Under the equipment tray of a 55 kg drone, a pair of beams spans the 266 mm between two plywood frames, 4 mm thick behind and 6 mm in front. Payload hangs from the tray at points 54 and 224 mm ahead of the rear frame. With 15 kg of payload, 2 kg of electronics and 3.8 g, each beam carries about 320 N, shared by those two stations. The beams stand 81 mm either side of the centreline, and the payload between them needs 145 mm of clear width. Two per aircraft make 120 a year.

Each beam takes 160 N at two points near its ends, so bending peaks at about 8 N·m, 54 mm from the rear frame. Depth is free below the tray and width is not, so I stand a 6 mm plywood strip on edge, 36 mm high. The pair then leaves 156 mm between their faces.

Seven 16 mm holes along the middle save weight where bending stress is least. Through a hole the section modulus is still 1,180 mm³, and 8 N·m gives 7 MPa, which is low for plywood. The 10 mm left above and below each hole does the work.

At each end a tenon 20 mm high and 4 mm long enters the frame, so the load goes into wood and not only into glue. Laser cutting makes beam, holes and tenons in one pass from the same sheet as other flat parts.

The model, in OpenSCAD:

```openscad
// Floor beam. Carries the avionics tray, and the payload that hangs under it, from frame to frame; laid flat, X forward and Y up.
//
// The rear frame's front face lies at X = 254, the tray's underside at Y = 360.

$fn = 96;

PLY = 6;
BULKHEAD_T = 4;
MAIN_BULKHEAD = 250;
MID_FRAME = 520;
TRAY = 360;
BEAM_H = 36;
BEAM_TENON = 20;
BEAM_HOLE = 16;
BAY_Y = [MAIN_BULKHEAD + BULKHEAD_T, MID_FRAME];

module beam() {
    bay = BAY_Y[1] - BAY_Y[0];

    translate([(BAY_Y[0] + BAY_Y[1]) / 2, TRAY - BEAM_H / 2, 0])
        linear_extrude(height = PLY)
            difference() {
                union() {
                    square([bay, BEAM_H], center = true);
                    square([bay + 2 * BULKHEAD_T, BEAM_TENON], center = true);
                }
                for (i = [-3:3])
                    translate([i * 2 * BEAM_HOLE, 0])
                        circle(d = BEAM_HOLE);
            }
}

beam();
```
